- Passes the steam load on a steriliser's lid into the door's two bars, which run from hinge to lock.
- Datum: the chamber's axis; x points to the lock, z up.
- The lid presses through a ring of radii 128 to 134 mm, with 16.9 kN at 3 bar.
- The steel bars stand edge-on against the other face, at z = ±26 to ±34 mm. The hinge's axis is at x = −154.
- The lock's hook, 15 mm thick, swings through the plate's plane at z = 0, from x = 126 outward. A pocket for the latch begins at x = 141.5.
- The lid hangs on a sliding 10 mm screw shoulder at the centre.
- M5 screws for the door's cover pass at x = ±132, z = 110 and −124. A trim strip needs an M5 thread at x = −150, z = 0.
- Room inside the cover: x −167 to 169, z −205 to 183 at the plate's front face, where the cover's brow slopes in.
- Dry, with some ethanol from wiping; 3,000 yearly.

The lid presses near its edge, while the bars cross near the middle, so the plate works as two overhanging flaps. About 7.0 kN acts on each, on average 63 mm beyond the bar. That is 441 N·m over 267 × 8² / 6 = 2,850 mm³, or 155 MPa at 8 mm thickness. S355 carries this with a margin of two and welds readily to the bars.

The disc has 138 mm radius, so it backs the lid's ring with 4 mm to spare. A notch 24 mm wide lets the hook through with 4.5 mm on either side; there the ring bridges the gap. Toward the hinge a tongue 68 mm high ties the bars together as far as x = −158 and takes the trim's screw.

Four arms, 22 mm wide, reach out to the cover's screws, so the disc itself need not grow. The centre hole is 10.4 mm, which lets the screw's shoulder slide.

All of it is one flat outline, so it is laser-cut. Zinc plating follows welding.

CAD program (FreeCAD, mm):

```python
"""Door plate, drawn flat about the chamber's axis: x points to the lock, y up (the brief's z), and z from the lid's side to the bars."""

import FreeCAD as App
import Part
from FreeCAD import Vector

AXIS_Z = 246
PLATE_T, PLATE_R, TONGUE_X = 8, 138, -158
BEAM_HALF = 34
SHOULDER_D = 10
COVER_SCREWS = [(side * 132, z) for z in (356, 122) for side in (-1, 1)]  # x, and height above the bench; the axis is at AXIS_Z
HOOK_T = 15


def arm(x, y, width):
    """Round-ended arm from the plate's centre to (x, y)."""
    r = width / 2
    end = Vector(x, y, 0)
    along = Vector(x, y, 0).normalize() * r
    across = Vector(-along.y, along.x, 0)
    wire = Part.Wire([
        Part.LineSegment(-across, end - across).toShape(),
        Part.Arc(end - across, end + along, end + across).toShape(),
        Part.LineSegment(end + across, across).toShape(),
        Part.LineSegment(across, -across).toShape(),
    ])
    return Part.Face(wire).extrude(Vector(0, 0, PLATE_T))


plate = Part.makeCylinder(PLATE_R, PLATE_T)
tongue = Part.makeBox(-TONGUE_X, 2 * BEAM_HALF, PLATE_T, Vector(TONGUE_X, -BEAM_HALF, 0))
arms = [arm(x, z - AXIS_Z, 22) for x, z in COVER_SCREWS]
plate = plate.multiFuse([tongue] + arms).removeSplitter()

notch = Part.makeBox(32, HOOK_T + 9, PLATE_T, Vector(PLATE_R - 16, -(HOOK_T + 9) / 2, 0))
notch = notch.makeFillet(8, [e for e in notch.Edges if e.BoundBox.ZLength > 1])

cuts = [notch, Part.makeCylinder(SHOULDER_D / 2 + 0.2, PLATE_T)]
for x, z in COVER_SCREWS:
    cuts.append(Part.makeCylinder(2.75, PLATE_T, Vector(x, z - AXIS_Z, 0)))
cuts.append(Part.makeCylinder(2.5, PLATE_T, Vector(TONGUE_X + 8, 0, 0)))

result = plate.cut(cuts).removeSplitter()
Part.show(result)
```
